This is the outward half of a greeting robot's hollow left arm. Datum is the shoulder axis and the flat seam with the inner half; sizes in mm. The seam's outline runs from 57 above the axis to 400 below, with rounded ends. It reaches 55 forward and 55 back at the shoulder, and 72 and 12 toward the hand. Screws for 2.9 mm thread come through the inner half at (down, forward) 48, 30; 48, -30; 222, 0 and 350, 26, each in a socket 8.7 wide and 2 deep. Four M4 hub screws on a 26 circle round the axis are tightened from outside. A light strip inside, 125 down, must light a flush oval rim 1.5 thick, of radius 39 at the axis and 30 at 163 down, round an insert of 22 at the axis and 15 at 156 down. Visitors pull the hand with up to 20 N. Stay within 40 of the seam. 150 a year.

A mould for one curved half would be spread over few arms, so the shell is sintered in PA12, filled, sanded and painted. At 457 mm it is long for a printer, and lies slanted across the chamber.

The wall is 3 mm. The skin rises 33 mm from the seam near the shoulder and 21 toward the hand. Four posts of 8 mm stand 2 mm past the seam and enter the inner half's sockets, so the halves find each other before the screws bite. Their 2.3 mm pilot holes are 12 mm deep.

Rim and insert share one recess, 1.5 mm deep with 0.3 mm of play, which leaves 1.5 mm of wall under them. A 36 mm hole at the axis gives access to the hub screws: their circle plus a 9 mm washer takes 35. The insert hides it.

Light reaches the rim through four slots, 7 mm wide, that lie under the rim only. The two beside the strip are 100 mm long and those at the shoulder 36.

CAD program (CadQuery, mm):

```python
"""Left outer arm shell. Its origin lies on the shoulder axis, 11 inward of the seam; z points outward, and the finished shell runs toward the hand at 50 degrees from x."""

import math
import cadquery as cq

SIDES = (1, -1)
PILOT = {2.9: 2.3}  # holes for thread-forming screws


def polar(r, angle):
    return (r * math.cos(math.radians(angle)), r * math.sin(math.radians(angle)))


ARM_WALL, ARM_SEAM, INLAY = 3, 11, 1.5
ARM_ROWS = [(-57, -55, 55, -26, 41, (2.8, 3.2), ARM_SEAM), (30, -55, 54, -22, 43, (2.8, 3.2), ARM_SEAM), (110, -50, 48, -12, 44, (2.8, 3), ARM_SEAM),
            (195, -41, 44, -9, 38, (2.5, 2.8), ARM_SEAM), (265, -46, 36, -9, 33, (2.4, 2.6), ARM_SEAM), (325, -60, 22, -9, 32, (2.3, 2.4), ARM_SEAM),
            (400, -72, 12, -9, 32, (2.3, 2.4), ARM_SEAM)]
ARM_ENDS = ((54, 2.4), (42, 2.2))
ARM_LIGHT = ((0, 39), (163, 30))
ARM_SCREWS = [(48, -30), (48, 30), (222, 0), (350, -26)]
ARM_SLANT = 50  # the shells are drawn at this angle, as they lie across the printer's chamber


def rods(points, z, d, length):
    """Cylinders from height z upward."""
    return cq.Workplane("XY", origin=(0, 0, z)).pushPoints(points).circle(d / 2).extrude(length)


def section(x, y0, y1, z0, z1, n, mid):
    """The upper half of an outline across X at x: y0 to y1 wide at mid, up to z1 high. n: 2 an ellipse, 3 full; (above, below)."""
    y, half, high, power = (y0 + y1) / 2, (y1 - y0) / 2, z1 - mid, n[0]
    turns = [k * math.pi / 400 for k in range(401)]
    rise = [high * abs(math.sin(t)) ** (2 / power) if 0 < k < 400 else 0 for k, t in enumerate(turns)]
    fine = [cq.Vector(x, y + half * math.copysign(abs(math.cos(t)) ** (2 / power), math.cos(t)), mid + h) for t, h in zip(turns, rise)]
    run = [0]
    for a, b in zip(fine, fine[1:]):
        run.append(run[-1] + (b - a).Length)
    points = [fine[0]]
    for k in range(1, 12):
        s = run[-1] * k / 12
        i = max(j for j, r in enumerate(run) if r <= s)
        points.append(fine[i] + (fine[i + 1] - fine[i]) * ((s - run[i]) / (run[i + 1] - run[i])))
    points.append(fine[-1])
    ways = [cq.Vector(0, 0, way * run[-1] / 12) for way in (1, -1)]
    return cq.Wire.assembleEdges([
        cq.Edge.makeSpline(points, tangents=ways, parameters=[float(k) for k in range(13)], scale=False),
        cq.Edge.makeLine(cq.Vector(x, y0, mid), cq.Vector(x, y1, mid)),
    ])


def domed(s, depth, full):
    """Rows that close the end s with a dome of that depth; full: 2 an ellipse, 3 a flatter crown."""
    x, y0, y1, z0, z1, n, mid = s
    y = (y0 + y1) / 2
    return [(x + depth * (1 - (1 - f ** full) ** (1 / full)), y + (y0 - y) * f, y + (y1 - y) * f, mid + (z0 - mid) * f, mid + (z1 - mid) * f, n, mid)
            for f in (0.12, 0.2, 0.3, 0.4, 0.5, 0.6, 0.7, 0.8, 0.87, 0.93, 0.97, 0.99, 1)]


def even(rows, count):
    """Rows at even steps, on curves that pass through the given ones and never overshoot them."""
    flat = [(*r[:5], *r[5], r[6]) for r in rows]
    steps = [math.hypot(b[0] - a[0], max(abs(v - u) for u, v in zip(a[1:5], b[1:5]))) for a, b in zip(flat, flat[1:])]
    rates = [[(v - u) / h for u, v in zip(a, b)] for a, b, h in zip(flat, flat[1:], steps)]
    slopes = [rates[0], *([2 * p * q / (p + q) if p * q > 0 else 0 for p, q in zip(a, b)] for a, b in zip(rates, rates[1:])), rates[-1]]
    out = []
    for i in range(count):
        s, k = i * sum(steps) / (count - 1), 0
        while k < len(steps) - 1 and s > steps[k]:
            s, k = s - steps[k], k + 1
        t, h = s / steps[k], steps[k]
        r = [(1 + 2 * t) * (1 - t) ** 2 * a + t * (1 - t) ** 2 * h * p + t * t * (3 - 2 * t) * b + t * t * (t - 1) * h * q
             for a, b, p, q in zip(flat[k], flat[k + 1], slopes[k], slopes[k + 1])]
        out.append((*r[:5], (r[5], r[6]), r[7]))
    return out


def body(rows, wall, start, end, count=26):
    """The upper half of a smooth solid along X through rows (x, y0, y1, z0, z1, n, mid), closed by the domes start and end (depth, fullness).
    With wall: the room inside, which reaches 1 past the parting."""
    if wall:
        near = [(rows[max(k - 1, 0)], rows[min(k + 1, len(rows) - 1)]) for k in range(len(rows))]
        rows = [(r[0], *(r[i] + wall * math.hypot(1, (b[i] - a[i]) / (b[0] - a[0])) * (1 if i % 2 else -1) for i in range(1, 5)), *r[5:]) for r, (a, b) in zip(rows, near)]
    first, last = (rows[0][0] + wall, *rows[0][1:]), (rows[-1][0] - wall, *rows[-1][1:])
    rows = even([*domed(first, start[0] - wall, start[1]), *rows[1:-1], *domed(last, wall - end[0], end[1])[::-1]], count)
    return cq.Solid.makeLoft([section(*r[:6], r[6] - bool(wall)) for r in rows])


def arm(wall=0.0):
    """The outer half of the left arm: x along it from the shoulder, y aft, z outward."""
    return cq.Workplane(obj=body(ARM_ROWS, wall, *ARM_ENDS))


def arm_patch(ends, grow=0):
    """An oval column through the outside of the arm."""
    (ax, ra), (bx, rb) = [(x, r + grow) for x, r in ends]
    spread = math.degrees(math.acos((ra - rb) / (bx - ax)))
    a, b = ([(x + px, py) for px, py in (polar(r, t) for t in (spread, far, -spread))] for x, r, far in ((ax, ra, 180), (bx, rb, 0)))
    return (
        cq.Workplane("XY", origin=(0, 0, ARM_SEAM + 5))
        .moveTo(*a[0])
        .threePointArc(a[1], a[2])
        .lineTo(*b[2])
        .threePointArc(b[1], b[0])
        .close()
        .extrude(60 - (ARM_SEAM + 5))
    )


def make_arm_outer_left():
    room = arm(ARM_WALL).cut(rods(ARM_SCREWS, 0, 8, 60))
    half = (
        arm()
        .cut(room)
        .cut(arm_patch(ARM_LIGHT, 0.3).cut(arm(INLAY)))
        .union(rods(ARM_SCREWS, ARM_SEAM - 2, 8, 3))
        .cut(rods([(0, 0)], ARM_SEAM + 5, 36, 50))  # way to the hub screws
        .cut(rods(ARM_SCREWS, ARM_SEAM - 2, PILOT[2.9], 12))
    )
    outside = cq.Workplane("XY", origin=(0, 0, ARM_SEAM + 5))
    for s in SIDES:  # light passes to the rim
        half = half.cut(outside.center(112, s * 25).slot2D(100, 7, -3 * s).extrude(50))
        half = half.cut(outside.center(8, s * 30).slot2D(36, 7).extrude(50))
    return half.rotate((0, 0, 0), (0, 0, 1), ARM_SLANT)


result = make_arm_outer_left()
```
